In a bend sensor for a soft finger, an ion-conducting gel lies between two electrodes, and this part is the one nearer the gripped fruit. Distances run along the finger from its socket's mouth: the other electrode is 8 mm wide and spans −8 to 52 mm, the gel is 9 mm wide and spans −1.5 to 52.5 mm, with its far corners rounded to 2 mm, and the electrodes must never touch. Both 3 mm contact discs are put on from the fruit's side, the other electrode's at −5 mm and this part's at 1.5 mm, 1.5 mm off the centre line. The amplifier's input is 10 megohms, the finger bends from 16 degrees backward, past straight, to a curl of 72 degrees and is drawn at 52 degrees, where its tightest radius is 45 mm, and the fabric that keeps its length lies with its middle 0.6 mm from this part's. Ten are wanted a year.

The part has to conduct, bend freely and leave the other electrode's contact open. I cut a strip of 0.1 mm PET film and dip it in carbon nanotube ink, which coats both faces and the edges.

It is 8 mm wide and runs from −1 to 52 mm, so it is 53 mm long. The gel then stands out 0.5 mm all round, and the electrodes cannot meet at an edge. The root end stops 2.5 mm short of the other electrode's disc, which stays reachable from the same side.

At 20 ohms a square, 53 / 8 squares give about 130 ohms. Against 10 megohms that does not matter, so the ink needs no metal under it. At full curl the tightest radius is about 45 × 52 / 72 = 32.5 mm, so between straight and there the film's length changes by up to 0.6 / 32.5 = 1.8 %. Bent 16 degrees backward, it changes the other way by about 1.8 × 16 / 72 = 0.4 %. The far corners are rounded to 1.5 mm, which keeps the 0.5 mm rim round the gel's 2 mm corners; square ones would stand out past the gel by 0.1 mm. At the root both are square.

The model, in CadQuery:

```python
"""Front electrode, bent as it lies in the finger round the fruit.

The origin is on the hand's axis, at the top of the bracket that carries the fingers; MOUTH gives x and z of the socket's mouth from there.
s runs along the gripping face from that mouth, t from that face toward the ribs on the finger's back.
"""

import math
import cadquery as cq

SPLAY, CURL = 20, 32
MOUTH = (30.5, -31)
STRAIGHT = 17
R_UPPER = 85
R_LOWER = 45
KNEE_1 = STRAIGHT + R_UPPER * math.radians(SPLAY)
KNEE_2 = KNEE_1 + R_LOWER * math.radians(CURL)
SKIN_T = 1.5
SOLE_T = 6
STRIP_W = 8
STRIP_TO = 52
STRIP_STEP = -1.5
STRIP_R = 1.5
GEL_RIM = 0.5  # the gel stands out all round the front electrode, so that the electrodes cannot touch
FILM_T = 0.1


def lean(s):
    """Degrees by which the finger points outward at s."""
    return SPLAY - math.degrees(min(max(s - STRAIGHT, 0), KNEE_1 - STRAIGHT) / R_UPPER + min(max(s - KNEE_1, 0), KNEE_2 - KNEE_1) / R_LOWER)


def spine(s, t=0):
    """x and z of a point of the finger: a straight, two arcs and a straight."""
    root, knee, here = (math.radians(a) for a in (SPLAY, lean(min(s, KNEE_1)), lean(s)))
    first, last = min(s, STRAIGHT), max(s - KNEE_2, 0)
    x = MOUTH[0] + first * math.sin(root) + R_UPPER * (math.cos(knee) - math.cos(root)) + R_LOWER * (math.cos(here) - math.cos(knee))
    z = MOUTH[1] - first * math.cos(root) + R_UPPER * (math.sin(knee) - math.sin(root)) + R_LOWER * (math.sin(here) - math.sin(knee))
    return x + last * math.sin(here) + t * math.cos(here), z - last * math.cos(here) + t * math.sin(here)


def across(s):
    """The finger's frame at s, with z toward the ribs and y toward the root."""
    x, z = spine(s)
    a = math.radians(lean(s))
    return cq.Plane(origin=(x, 0, z), xDir=(0, 1, 0), normal=(math.cos(a), 0, math.sin(a)))


def follow(profile, cuts, t):
    """Draw on along the finger at t, from cut to cut."""
    for a, b in zip(cuts, cuts[1:]):
        if abs(lean(a) - lean(b)) < 1e-6:
            profile = profile.lineTo(*spine(b, t))
        else:
            profile = profile.threePointArc(spine((a + b) / 2, t), spine(b, t))
    return profile


def band(s0, s1, t0, t1):
    """Side view of a layer of the finger."""
    cuts = [s0, *(s for s in (STRAIGHT, KNEE_1, KNEE_2) if s0 < s < s1), s1]
    profile = follow(cq.Workplane("XZ").moveTo(*spine(s0, t0)), cuts, t0)
    profile = profile.lineTo(*spine(s1, t1))
    return follow(profile, cuts[::-1], t1).close()


def end_corners(s, width, radius):
    """What rounding takes off a layer that ends at s."""
    side = width / 2
    flat = side - radius
    mid_x = flat + radius * math.sqrt(0.5)
    mid_y = radius - radius * math.sqrt(0.5)
    return (
        cq.Workplane(across(s))
        .moveTo(-side - 1, -1)
        .lineTo(side + 1, -1)
        .lineTo(side + 1, radius)
        .lineTo(side, radius)
        .threePointArc((mid_x, mid_y), (flat, 0))
        .lineTo(-flat, 0)
        .threePointArc((-mid_x, mid_y), (-side, radius))
        .lineTo(-side - 1, radius)
        .close()
    )


FRONT_ELECTRODE = (STRIP_STEP + GEL_RIM, STRIP_TO, SKIN_T - 4 * FILM_T, FILM_T, STRIP_W, STRIP_R)


def film(s0, s1, t, thickness, width, radius):
    layer = band(s0, s1, t, t + thickness).extrude(width / 2, both=True)
    return layer.cut(end_corners(s1, width, radius).extrude(SOLE_T))


result = film(*FRONT_ELECTRODE)
```
